A wave-following float, 1,524 mm across, is built up round a central body. This part is that body. One is needed a year.

- Datum: float axis and the body's underside.
- Side planks surround it in four courses of 81 mm, with an inner face 1,290.2 mm across. They are bonded on.
- Further planks are bonded to both ends. They have a 229 mm central opening, through which a 219.1 mm spar slides.
- Four M12 rods pass from end to end at x = ±260, y = ±260.
- The rods clamp the float between metal plates. The upper plate is 570 mm square with a 229 mm opening. The lower plate is a 420 mm disc with the same opening and four arms, 64 mm wide, that reach out to the rods.
- End-of-travel springs put 2.1 kN along the axis through the plates.
- It must stay buoyant in sea water for a season, even if the outside is cut.

A hollow body would fill through the first cut, so I make this solid closed-cell foam. Open cells would soak up water through the same cut. A single piece doesn't justify a mould. A foam log can be wound with its bore and sawn to length, which leaves only the rod holes to drill.

The body is 1,290 mm across and 324 high, to match the four plank courses with 0.1 mm a side for glue. The 229 mm bore lines up with the end planks and leaves about 5 mm round the spar.

It displaces about 0.41 m³. The 2.1 kN spreads over some 284,000 mm² under the upper plate, which is 0.007 MPa. At the other end of the travel it comes through the lower plate's 144,000 mm² or so, which is 0.015 MPa, and the end planks spread it further before it reaches this body. So the foam needs no inserts.

The four rod holes are 18 mm for M12 rods. They are drilled from both faces to meet in the middle of 324 mm, and 3 mm a side covers a small mismatch.

The part in FreeCAD (millimetres):

```python
"""Float core."""

import FreeCAD as App
import Part
from FreeCAD import Vector

FLOAT_BORE = 229
CORE_D = 1290
JACKET_T = 81
JACKET_LAYERS = 4
CORE_H = JACKET_LAYERS * JACKET_T
TIE_AT = 260
TIE_BORE = 18
TIE_POINTS = [(x * TIE_AT, y * TIE_AT) for y in (-1, 1) for x in (-1, 1)]
outside = CORE_D
bore = FLOAT_BORE
thickness = CORE_H
points = TIE_POINTS
hole = TIE_BORE

part = Part.makeCylinder(outside / 2, thickness)
cutters = [Part.makeCylinder(hole / 2, thickness, Vector(x, y, 0)) for x, y in points]
if bore:
    cutters.append(Part.makeCylinder(bore / 2, thickness))
part = part.cut(cutters)

result = part
Part.show(result)
```
